A steel beam runs out from a machine's base just above the floor, and its free end needs a support. Measure from the floor and from the beam's end.

1. The beam is a 100 mm wide tube weighing 14 kg. Its top lies 176 mm up.
2. It has two M6 threads in its top, 50 mm back from its end and 44 mm apart.
3. A person of 80 kg may step on the end.
4. Under the beam's end a short closing tube, 100 mm wide and 40 mm deep, stands 8 to 71 mm up. It is to be welded to the support.
5. Some sites will anchor the support with one M10 bolt, reached from above.
6. It may stick out 80 mm past the beam, beside a lane for pallet trucks.

Yearly need: 720.

One strip of S235, 100 mm wide like the beam, is laser-cut and folded twice. A tab lies on the beam and takes the M6 screws, an upright goes down past the beam's end, and a toe lies on the floor.

The person on the beam sets the thickness. He and half the beam make about 855 N, which bends the tab at its screw holes. The lever is 63 mm, because the toe meets the floor only beyond its 8 mm bend. There, 87 mm of width and 4 mm of thickness give 232 mm³, so the stress is about 233 MPa, just under the yield of 235; a heavier person may leave a slight bend. At 3 mm it would be about 400.

The upright stands 5 mm off the beam's end, so the bend's inner radius clears the beam. Its flat back takes the closing tube's weld.

The toe is 60 mm long with an 11 mm hole for the anchor. Its outer corners are rounded by 15 mm, because wheels and feet pass there.

The model, in build123d:

```python
"""Beam shoe. z = 0 is the floor; x = 0 is the upright's back, 5 mm past the beam's end, and x points away from the beam."""

import math
from functools import cache
from build123d import *

DECK_Z = 180
BOX_T = 4
BEAM_W = 100
BEAM_TOP = DECK_Z - BOX_T
SHOE_T = 4
SHOE_TOE = 60
SHOE_TAB = 75
SHOE_SCREW_X = 22
SHOE_SCREW_Y = 55
CLEARANCE = {3: 3.4, 4: 4.5, 5: 5.5, 6: 6.6, 8: 9, 12: 13.5}
UP = (0, 0, 1)


def frame(origin=(0, 0, 0), x=None, z=UP):
    return Plane(origin, x_dir=x, z_dir=z).location


def outline(points, plane=Plane.XY):
    """A closed sketch through the points; a third number at a corner is its radius."""
    with BuildSketch(plane) as sketch:
        with BuildLine():
            Polyline([p[:2] for p in points], close=True)
        make_face()
        for x, y, radius in (p for p in points if len(p) > 2):
            fillet(sketch.vertices().sort_by_distance((x, y, 0))[0], radius)
    return sketch.sketch


def strip(points, t, plane=Plane.XY):
    """The section of a folded sheet: one face follows the points, the metal lies to the left, and bends have an inside radius of t."""
    ways = [(Vector(*b) - Vector(*a)).normalized() for a, b in zip(points, points[1:])]
    right, left = [], []
    for k, point in enumerate(points):
        a, b = ways[max(k - 1, 0)], ways[min(k, len(ways) - 1)]
        shift = Vector(-a.Y - b.Y, a.X + b.X) * (t / (1 + a.dot(b)))
        turn = a.cross(b).Z
        radii = ((), ()) if abs(turn) < 1e-9 else ((2 * t,), (t,)) if turn > 0 else ((t,), (2 * t,))
        right.append((*point, *radii[0]))
        left.append((point[0] + shift.X, point[1] + shift.Y, *radii[1]))
    return outline(right + left[::-1], plane)


def hole(at, along, d, depth, **more):
    """One line of a hole table. The depth is that of the full diameter; "flat" holes have no drill's point."""
    return dict(at=tuple(at), along=tuple(along), d=d, depth=depth, **more)


def drill(holes):
    """Cuts the holes of a table from the piece that is being built."""
    tools = []
    for h in holes:
        r, depth = h.get("ream", h["d"]) / 2, h["depth"]
        wall = [(r, 0)]
        if "tap" in h:
            wall = [(h["tap"] / 2, 0), (h["tap"] / 2, h["tap_depth"]), (r, h["tap_depth"])]
        if "countersink" in h:
            wall = [(h["countersink"] / 2, 0), (r, h["countersink"] / 2 - r)]
        point = 0 if h.get("flat") else r / math.tan(math.radians(59))
        tools.append(frame(h["at"], z=h["along"]) * drill_body(((0, 0), *wall, (r, depth), (0, depth + point))))
    for size in sorted({h["d"] for h in holes}):
        add([tool for tool, h in zip(tools, holes) if h["d"] == size], mode=Mode.SUBTRACT)


@cache
def drill_body(points):
    return Solid.revolve(Face(Wire.make_polygon([(r, 0, z) for r, z in points])), 360, Axis.Z)


@cache
def make_beam_shoe():
    with BuildPart() as piece:
        extrude(strip([(-SHOE_TAB, BEAM_TOP), (0, BEAM_TOP), (0, 0), (SHOE_TOE, 0)], SHOE_T, Plane.XZ), BEAM_W / 2, both=True)
        fillet(piece.edges().filter_by(Axis.Z).group_by(Axis.X)[-1], 15)
        drill([hole((-SHOE_SCREW_Y, y, BEAM_TOP), UP, CLEARANCE[6], SHOE_T) for y in (SHOE_SCREW_X, -SHOE_SCREW_X)] + [hole((SHOE_TOE - 22, 0, 0), UP, 11, SHOE_T)])
    return piece.part


result = make_beam_shoe()
```
